- Closes the rear of a wide dresser, holds the case square, and adds weight behind so that it doesn't tip forward with its drawers open. For that it must weigh at least 16 kg.
- Datum: floor level, mid-width, at the rear face of the posts.
- Posts: rebates 22 deep, from x = ±669 out to ±687. They start at z = 89, with 7 mm rounds in their lower corners.
- Two rails and a centre stile lie 22 in from the rear face. Rails: z = 89 to 149 and 857 to 895. Stile: 32 wide.
- The dresser's top lies at z = 895. Apart from the straps, nothing may stand proud of the posts.
- Two anti-tip straps fix at x = ±610, z = 876. Each has a 4 mm screw that passes through into the upper rail; the straps are rated for 1000 N.
- Bedroom air, dry to humid. The rear is seldom seen.
- Needed: 300 a year.

Weight and squareness matter more here than looks. Maple-veneered MDF is heavy, moves far less than solid wood through the seasons, and needs only sawing and drilling. At 22 thick it fills the rebates' depth, flush with the posts. The sheet is 1373 x 795.5, so at about 750 kg/m3 it weighs 18 kg.

It has 0.5 of play at each side and under the top. Its lower edge is at z = 99, above the 7 mm rounds left in the rebates, so the corners can stay square.

Seventeen countersunk holes take 3.5 x 35 screws, which hold 13 in the wood behind. Three go into each post and three into the stile, and four into each rail, so the sheet braces the whole frame against racking. Two plain 4.5 holes at x = ±610 let the strap screws through to the rail, so the straps pull on solid wood and not on the MDF.

CAD program (CadQuery, mm):

```python
"""Back."""

import cadquery as cq

BOARD = 19  # thickness of the dresser's top
BACK_T = 22  # maple-veneered MDF, heavy enough to keep the case upright with its drawers out
PLAY = 0.5
LONG_CSK_CLEAR = 4.5
MID_CSK_D, MID_CSK_CLEAR = 3.5, 4
HEIGHT = 914
UNDER_TOP = HEIGHT - BOARD
OPENING_W = 653
STILE_W = 32
FLOOR_GAP, BOTTOM_RAIL_H, TOP_RAIL_H = 89, 60, 38
REBATE_W = 18
INNER = STILE_W / 2 + OPENING_W
LINTEL = UNDER_TOP - TOP_RAIL_H
CORNER_Z = FLOOR_GAP + BOTTOM_RAIL_H / 2
BACK_W, BACK_Z = 2 * (INNER + REBATE_W - PLAY), FLOOR_GAP + 10
BACK_SCREW_X, BACK_SCREW_Z = (-500, -200, 200, 500), (230, 480, 730)
STRAP_X, STRAP_Z = (-610, 610), LINTEL + TOP_RAIL_H / 2  # 1220 apart, to meet wall studs at centres of 406 or 610
BACK_SCREWS = ([(s * (INNER + REBATE_W / 2), z) for s in (-1, 0, 1) for z in BACK_SCREW_Z]
               + [(x, z) for x in BACK_SCREW_X for z in (CORNER_Z, STRAP_Z)])

# Drawn on the rear face, where local x is up and local y is along the width
back = (
    cq.Workplane("ZX")
    .moveTo((BACK_Z + UNDER_TOP - PLAY) / 2, 0)
    .rect(UNDER_TOP - BACK_Z - PLAY, BACK_W)
    .extrude(-BACK_T)
    .pushPoints([(z, x) for x, z in BACK_SCREWS])
    .cskHole(MID_CSK_CLEAR, 2 * MID_CSK_D, 90)
    .pushPoints([(STRAP_Z, x) for x in STRAP_X])
    .hole(LONG_CSK_CLEAR)
)

result = back
```
